- An aircraft's cabin door swings 70° outward about an upright hinge hidden inside the body. This part stiffens the door near its lower edge and is its lower hinge arm.
- Datum: the hinge axis; distances run aft and outboard.
- Hinge: an 8 mm shoulder screw, 10 long, with a 1.6 mm washer on top, over a flat lug.
- Door skin's inside at this height: 83 outboard at 90 aft, 120 at 510, 135 at 1,210.
- The opening's front edge stays with the body, 60 aft and about 82 outboard. A rubber seal on it reaches 6 further aft. The arm must pass round both.
- Two 8 mm stop pins stand in the lug, 38 from the axis: one 85° inboard of straight aft, the other 35° outboard.
- The door weighs about 10 kg, centred 600 aft. The other hinge is 350 higher.
- 24 a year, two per aircraft.

The body's edge is √(60² + 82²) = 102 mm from the hinge, so a straight arm would hit it as the door opens. I give the arm a goose neck: a band between 107 and 128 mm radius that curls inboard round the edge, then a 24 mm wide spoke back to the hinge. The edge stays inside the hook through the whole swing. So does its seal, whose outer corner is √(66² + 82²) = 105 mm from the hinge: an inner radius of 104 mm would rub about 1 mm into the rubber, and 107 mm clears it by nearly 2 mm. That leaves the band 21 mm wide.

The spoke's two sides are also the stops. It lies 60° inboard of straight aft when shut and meets one pin there, and the other after 70°.

The door's weight pulls each hinge with 98 N × 600 / 350 = 168 N. Over 128 mm that bends the 21 mm band to about 37 MPa, and the weight itself adds up to 57 MPa flatwise, still low for 6061-T6.

Plate of 7.94 mm suits the screw: with the washer it fills 9.54 of its 10 mm, so the door turns freely. Along the door the rib is about 40 mm deep and is bonded to the skin. It is laser-cut, and turned over it fits the other door. The laser can't hold the hinge hole's running fit, so that hole is cut at 7.7 mm and reamed to 8.03.

The model, in CadQuery, shows the finished part, with the hinge hole reamed to 8.03 mm; the laser's file needs it at 7.7 mm:

```python
"""Lower door rib. Stiffens the door and ends in the goose neck on which it swings.

x runs outboard from the aircraft's middle and y forward, so the hinge axis stands at (580, 1660); the plate's middle is z = 0.
"""

import math
import cadquery as cq

BOND = 0.12  # glue line
HEAVY = 7.94
FUSELAGE = [
    (-1645, 178, 1552, 1730, 1908, 0.55, 0.55),
    (-1300, 295, 1280, 1680, 1975, 0.62, 0.52),
    (-900, 480, 880, 1500, 2035, 0.80, 0.56),
    (-600, 615, 660, 1320, 2083, 0.92, 0.66),
    (-205, 698, 546, 1200, 2195, 0.96, 0.78),
    (250, 720, 502, 1180, 2212, 0.95, 0.82),
    (650, 720, 498, 1175, 2140, 0.92, 0.82),  # the cabin and nose ahead of the wing
    (1150, 704, 503, 1162, 2060, 0.85, 0.82),
    (1700, 650, 530, 1130, 1900, 0.73, 0.78),
    (2400, 470, 640, 1060, 1510, 0.60, 0.66),
    (2920, 160, 875, 1015, 1160, 0.55, 0.55),
]


def bisect(row, value):
    """How many of a rising row's numbers do not exceed the value."""
    return sum(number <= value for number in row)


def blend(rows):
    """The rows' values at any station, on cubics that never overshoot them."""
    at = [r[0] for r in rows]
    steps = [b - a for a, b in zip(at, at[1:])]
    rates = [[(q - p) / h for p, q in zip(a[1:], b[1:])] for a, b, h in zip(rows, rows[1:], steps)]
    slopes = [None] * len(rows)
    for k in range(1, len(steps)):
        a, b = 2 * steps[k] + steps[k - 1], steps[k] + 2 * steps[k - 1]
        slopes[k] = [(a + b) / (a / p + b / q) if p * q > 0 else 0 for p, q in zip(rates[k - 1], rates[k])]
    for end, beside in ((0, 1), (-1, -2)):
        slopes[end] = [(3 * r - s) / 2 for r, s in zip(rates[end], slopes[beside])]

    def values(v):
        k = min(max(bisect(at, v) - 1, 0), len(steps) - 1)
        t, h = (v - at[k]) / steps[k], steps[k]
        return [(1 + 2 * t) * (1 - t) ** 2 * a + t * (1 - t) ** 2 * h * p + t * t * (3 - 2 * t) * b + t * t * (t - 1) * h * q for a, b, p, q in zip(rows[k][1:], rows[k + 1][1:], slopes[k], slopes[k + 1])]

    return values


def cross(a, b):
    x, y, z = a[1] * b[2] - a[2] * b[1], a[2] * b[0] - a[0] * b[2], a[0] * b[1] - a[1] * b[0]
    size = math.hypot(x, y, z)
    return x / size, y / size, z / size


def less(a, b, times=1):
    return tuple(p - q * times for p, q in zip(a, b))


def dot(a, b):
    return sum(p * q for p, q in zip(a, b))


class Lines:
    """A surface that is lofted through close sections of fair(u, v): u runs round a section, breaking at us, and v along the stations."""

    def __init__(self, fair, us, stations, sag=0.6, crease=5, longest=1100):
        self.fair, self.us, self.sag, self.crease, self.longest = fair, us, sag, crease, longest
        self.sections = [v for a, b in zip(stations, stations[1:]) for v in self.divided(a, b)] + stations[-1:]

    def bays(self, a, b):
        """How many ruled bays keep the loft from a to b within its sag of the fair surface, and its creases within their angle."""
        needed = (b - a) / self.longest
        for u in (self.us[0] + (self.us[-1] - self.us[0]) * (k + 0.5) / 16 for k in range(16)):
            start, here, end = (self.fair(u, v) for v in (a, (a + b) / 2, b))
            sag = abs(dot(less(here, start), cross(less(self.fair(u + 1e-4, a), start), less(end, start))))
            needed = max(needed, math.sqrt(sag / self.sag), math.degrees(8 * sag / math.dist(start, end)) / self.crease)
        return min(needed, (b - a) / 4)

    def divided(self, a, b, steps=8):
        """The sections from a up to b: they stand close where the surface turns."""
        step = (b - a) / steps
        run = [0]
        for k in range(steps):
            run.append(run[-1] + self.bays(a + k * step, a + (k + 1) * step))
        count = max(math.ceil(run[-1] - 0.2), 1)
        shares = [(bisect(run, share) - 1, share) for share in (run[-1] * k / count for k in range(1, count))]
        return [a, *(round(a + step * (k + (share - run[k]) / (run[k + 1] - run[k]))) for k, share in shares)]

    def between(self, v0, v1):
        return [v0, *(v for v in self.sections if v0 + 1 < v < v1 - 1), v1]

    def point(self, u, v):
        k = min(max(bisect(self.sections, v), 1), len(self.sections) - 1)
        a, b = self.sections[k - 1 : k + 1]
        start = self.fair(u, a)
        return less(start, less(start, self.fair(u, b)), (v - a) / (b - a))

    def inside(self, u, v, depth, square):
        """The point that lies depth under the surface, within the plane that is square to a vector."""
        here = self.point(u, v)
        out = cross(less(self.fair(u + 1e-5, v), self.fair(u - 1e-5, v)), less(self.fair(u, v + 0.01), self.fair(u, v - 0.01)))
        lean = dot(out, square)
        return less(here, less(out, square, lean), depth / (1 - lean * lean))

    def find(self, v, axis, value, u0, u1):
        """The u between u0 and u1 at which the section at v reaches a value of x (0), y (1) or z (2)."""
        for _ in range(40):
            u = (u0 + u1) / 2
            u0, u1 = (u, u1) if (self.point(u, v)[axis] < value) == (self.point(u0, v)[axis] < value) else (u0, u)
        return u


def body_lines(rows, **fairness):
    """A body along y. u runs from the bottom (-2) over the left side (-1), the top (0) and the right side (1) to the bottom (2).

    A value of u has one slope on all sections, so that the skin between two of them bends without twist."""
    values = blend([(y, w, mid, top, w * above, mid + (top - mid) * above, low, w * below, mid + (low - mid) * below) for y, w, low, mid, top, above, below in rows])
    usual = [(sum(abs(r[end] - r[3]) for r in rows) / sum(r[1] for r in rows), sum(r[full] for r in rows) / len(rows)) for end, full in ((4, 5), (2, 6))]

    def point(u, v):
        w, mid, *halves = values(v)
        u = (u + 2) % 4 - 2
        (crown, shoulder, flank), s, (aspect, full) = (halves[:3], abs(u), usual[0]) if abs(u) <= 1 else (halves[3:], 2 - abs(u), usual[1])
        rise, run = aspect * s * (2 * (1 - s) * (1 - full) + s * full), (1 - s) * ((1 - s) * full + 2 * s * (1 - full))
        lead, tall = rise * (w - shoulder) - run * abs(crown - flank), abs(flank - mid)
        root = lead + math.sqrt(lead**2 + rise * run * tall * shoulder)
        t = root / (root + run * tall)
        a, b, c, d = (1 - t) ** 3, 3 * t * (1 - t) ** 2, 3 * t * t * (1 - t), t**3
        return math.copysign(b * shoulder + (c + d) * w, u), v, (a + b) * crown + c * flank + d * mid

    return Lines(point, [-2, -1, 0, 1, 2], [r[0] for r in rows], **fairness)


fuselage = body_lines(FUSELAGE, sag=1, crease=4)

DOOR = [(430, 950, 60), (1600, 950, 60), (1600, 1450, 150), (1330, 1860, 200), (430, 1930, 100)]  # y and z
DOOR_WALL = 2.28
DOOR_PIVOT = (580, 1660)
DOOR_RIB_Z = {"lower": 1050, "upper": 1400}
NECK = (107, 128)  # the band's radii; the corner of the door's seal lies at 105
NECK_ANGLE = -60
NECK_HALF = 12


def flank(y, z, depth, thick=0):
    """x and y of the right side's skin, depth inside it, for a level plate."""
    return min(fuselage.inside(fuselage.find(y, 2, z + side * thick / 2, 0.05, 1.95), y, depth, (0, 0, 1))[:2] for side in (1, -1))


def about_pivot(radius, angle):
    """A point so far from the door's pivot; 0 degrees is aft, 90 outboard."""
    return DOOR_PIVOT[0] + radius * math.sin(math.radians(angle)), DOOR_PIVOT[1] - radius * math.cos(math.radians(angle))


which = "lower"

edge = [flank(y, DOOR_RIB_Z[which], DOOR_WALL + BOND, HEAVY) for y in fuselage.between(DOOR[0][0] + 20, DOOR[1][0] - 30)]
inner = [(x - 40, y) for x, y in (flank(y, DOOR_RIB_Z[which], DOOR_WALL) for y in range(DOOR[0][0] + 20, DOOR[1][0] - 29, 160))]

# the arm from the neck to the pivot has round ends
arm = NECK[1] - NECK_HALF
arm_corner = about_pivot(math.hypot(arm, NECK_HALF), NECK_ANGLE - math.degrees(math.atan2(NECK_HALF, arm)))
arm_root = about_pivot(NECK[0], NECK_ANGLE + math.degrees(math.asin(NECK_HALF / NECK[0])))

result = (
    cq.Workplane("XY")
    .moveTo(*inner[0])
    .spline(inner[1:-1], includeCurrent=True)
    .lineTo(*about_pivot(NECK[1], 0))
    .threePointArc(about_pivot(NECK[1], -30), about_pivot(NECK[1], NECK_ANGLE))
    .tangentArcPoint(arm_corner, relative=False)
    .lineTo(*about_pivot(NECK_HALF, NECK_ANGLE - 90))
    .threePointArc(about_pivot(NECK_HALF, NECK_ANGLE + 180), about_pivot(NECK_HALF, NECK_ANGLE + 90))
    .lineTo(*arm_root)
    .threePointArc(about_pivot(NECK[0], -20), about_pivot(NECK[0], 15))
    .polyline(edge[::-1], includeCurrent=True)
    .close()
    .moveTo(*DOOR_PIVOT)
    .circle(8.03 / 2)  # reamed; the laser cuts it at 7.7
    .extrude(HEAVY / 2, both=True)
)
```
